- Pulls up one of four tie rods that hold a cylinder together, from inside the rear cap.
- Cap: a counterbore 7 mm in diameter and 10 mm deep from the rear face, with a 5 mm hole in its floor.
- Rod: 10-32 thread, its end 5.75 mm above that floor.
- The rod is fixed in this piece on the bench. The pair is then turned from behind like a bolt, at 2.3 N m, giving about 2.4 kN of pull.
- Nothing may stand out of the cap's rear face.
- Dry machine air, -29 to 82 °C.
- 1,200 a year.

A hexagon nut has no room for a spanner in a 7 mm counterbore, so this is a sleeve driven from its end. It is turned from C45 to 6.85 mm diameter and 9.7 mm length, which leaves it 0.3 mm below the cap's face.

The 10-32 thread is 7 mm deep including the tap's lead. The rod therefore runs home after about 5.8 mm, and the two turn as one bolt. The 4.05 mm tap drill goes right through. The 3.97 mm socket, for a 5/32 in key, then needs only its six corners broached, 2.5 mm deep. At those corners 1.1 mm of wall remains.

The end face bears on a ring from 5.13 to 6.85 mm, or 16 mm². 2.4 kN makes that about 147 MPa, which C45 carries.

CAD program (CadQuery, mm):

```python
"""Tie rod nut."""

import math
import cadquery as cq

EDGE = 0.3  # broken edges
UNF_10_D, UNF_10_DRILL = 4.83, 4.05  # 10-32 UNF
MOUTH = 0.15  # countersink beyond a thread's major diameter, a side
TIE_NUT_D, TIE_NUT_L, TIE_NUT_THREAD_L, TIE_NUT_KEY, TIE_NUT_KEY_L = 6.85, 9.7, 7, 3.97, 2.5  # 5/32 hexagon key


def hexagon(flats, plane):
    return plane.polygon(6, flats / math.cos(math.pi / 6))


nut = (
    cq.Workplane("XY")
    .circle(TIE_NUT_D / 2)
    .extrude(TIE_NUT_L)
    .faces(">Z")
    .edges()
    .chamfer(EDGE)
    .faces("<Z")
    .workplane(origin=(0, 0, 0))
    .hole(UNF_10_DRILL)
    .faces("<Z")
    .workplane(origin=(0, 0, 0))
    .hole(UNF_10_D, TIE_NUT_THREAD_L)
    .faces("<Z")
    .edges(cq.selectors.RadiusNthSelector(0))
    .chamfer(MOUTH)
    .cut(hexagon(TIE_NUT_KEY, cq.Workplane("XY", origin=(0, 0, TIE_NUT_L))).extrude(-TIE_NUT_KEY_L))
)

result = nut
```
